Design the part that holds the front end of a motor shaft behind a strain wave gear, in a robot joint.

Datum: the gear's rear face; plus is toward the motor.
- The gear has a true bore of Ø85, 3 mm deep, and then a hollow of Ø61. The shaft drives the gear's input, so it has to run true to the gear.
- The housing bore is Ø110 and ends in a shoulder at +4 mm. Twelve M4 screws on Ø102 run from the gear into that shoulder, and all of the joint's torque, up to 207 N m, passes this clamped stack.
- Shaft bearing: 25 × 37 × 7, from −4 to +3 mm. It takes the gear's thrust in both directions, at up to 3,000 rpm.
- Lip seal: 30 × 40 × 5, from −11 to −6 mm. It keeps the gear's grease from the motor.
- A face seal in the gear, about Ø88, needs a flat to press on.
- 3,000 a year.

The shaft should follow the gear and not the housing, so only one diameter locates this part. A spigot of Ø84.99 enters the gear's Ø85 bore by 2.3 mm. The rim is Ø109.8 and stays free in the housing.

The rim is a flat disc 4 mm thick, clamped between gear and shoulder, with twelve 4.5 mm holes for the screws. Torque passes through it as friction and compression, which 6061-T6 takes easily. Its front face is the flat for the face seal.

A Ø50 boss reaches 11 mm into the gear's hollow, so seal and bearing use room that is there anyway. Both go in from the gear side: the bearing first, against a lip at +3 mm, then the seal in its Ø40 seat. The lip takes thrust toward the motor. For thrust the other way, the seat is Ø37.02, which leaves 0.01 mm a side for retaining compound. The part is turned, then drilled.

The part in FreeCAD (millimetres):

```python
"""Large bearing carrier. The gear's rear face, the brief's datum, lies at Z = -37.5; plus Z is toward the motor."""

import math

import FreeCAD as App
import Part
from FreeCAD import Vector

SHOULDER_OFFSET = 140.5
LEAD = 0.5  # lead-in chamfer
BREAK = 0.3  # broken edge
CLOSE = 0.005  # a side, off the spigot that centres this part in the gear
SLIP = 0.01  # a side, gap for retaining compound
CLEAR = {2: 2.4, 2.5: 2.9, 3: 3.4, 4: 4.5, 8: 9}
SEAL_ROOM = 2


class Module:
    """Sizes of a joint module. Z is its axis, from the output to the cap; X is the axis of its branch."""

    offset = SHOULDER_OFFSET
    rim = 66
    recess = 5
    web = 8.5
    gear_r = 55
    spline_h = 10
    outer_h = 19.5
    hat_h = 3.5
    hat_r = 42.5
    gear_screw = 4
    gear_circle = 102
    gear_screws = 12
    carrier_h = 4
    boss_r = 25
    boss_h = 11
    seal = (30, 40, 5)
    front_bearing = (25, 37, 7)

    face = rim - recess
    front = face - offset
    spline_z = front + web
    inner_z = spline_z + spline_h
    outer_z = inner_z + 0.5
    hat_z = outer_z + outer_h
    carrier_z = hat_z + hat_h
    shoulder = carrier_z + carrier_h
    seal_z = carrier_z - boss_h
    bearing_z = seal_z + seal[2] + SEAL_ROOM


def polar(r, angle):
    return r * math.cos(math.radians(angle)), r * math.sin(math.radians(angle))


def circle(d, count):
    """Places on a bolt circle: so many evenly spaced astride the X axis."""
    return [polar(d / 2, (k + 0.5) * 360 / count) for k in range(count)]


def chamfered(corners):
    """The outline through (r, z) corners; a third number chamfers its corner."""
    points = []
    for before, here, after in zip(corners[-1:] + corners[:-1], corners, corners[1:] + corners[:1]):
        for other in (before, after) if len(here) > 2 else (here,):
            share = here[2] / math.dist(here[:2], other[:2]) if len(here) > 2 else 0
            points.append((here[0] + (other[0] - here[0]) * share, here[1] + (other[1] - here[1]) * share))
    return points


def half_section(corners):
    points = [Vector(r, 0, z) for r, z in chamfered(corners)]
    return Part.Face(Part.makePolygon(points + points[:1]))


def gear_holes(j, z0, z1):
    return [Part.makeCylinder(CLEAR[j.gear_screw] / 2, z1 - z0, Vector(x, y, z0)) for x, y in circle(j.gear_circle, j.gear_screws)]


def carrier_profile(j):
    """Its spigot centres it, and so the wave generator, in the gear itself; its rim is free in the housing."""
    r, spigot, seal, seat = j.gear_r - 0.1, j.hat_r - CLOSE, j.seal[1] / 2, j.front_bearing[1] / 2 + SLIP
    nose, stop = j.hat_z + 1.2, j.bearing_z + j.front_bearing[2]
    return [(seal, j.seal_z, LEAD), (j.boss_r, j.seal_z, LEAD), (j.boss_r, nose), (spigot, nose, BREAK), (spigot, j.carrier_z), (r, j.carrier_z, BREAK), (r, j.shoulder, LEAD),
            (j.boss_r, j.shoulder), (j.boss_r, stop + 1.5, BREAK), (seat - 1, stop + 1.5), (seat - 1, stop), (seat, stop), (seat, j.seal_z + j.seal[2], BREAK), (seal, j.seal_z + j.seal[2])]


j = Module

part = half_section(carrier_profile(j)).revolve(Vector(0, 0, 0), Vector(0, 0, 1), 360)
part = part.cut(gear_holes(j, j.carrier_z, j.shoulder))

result = part
Part.show(result)
```
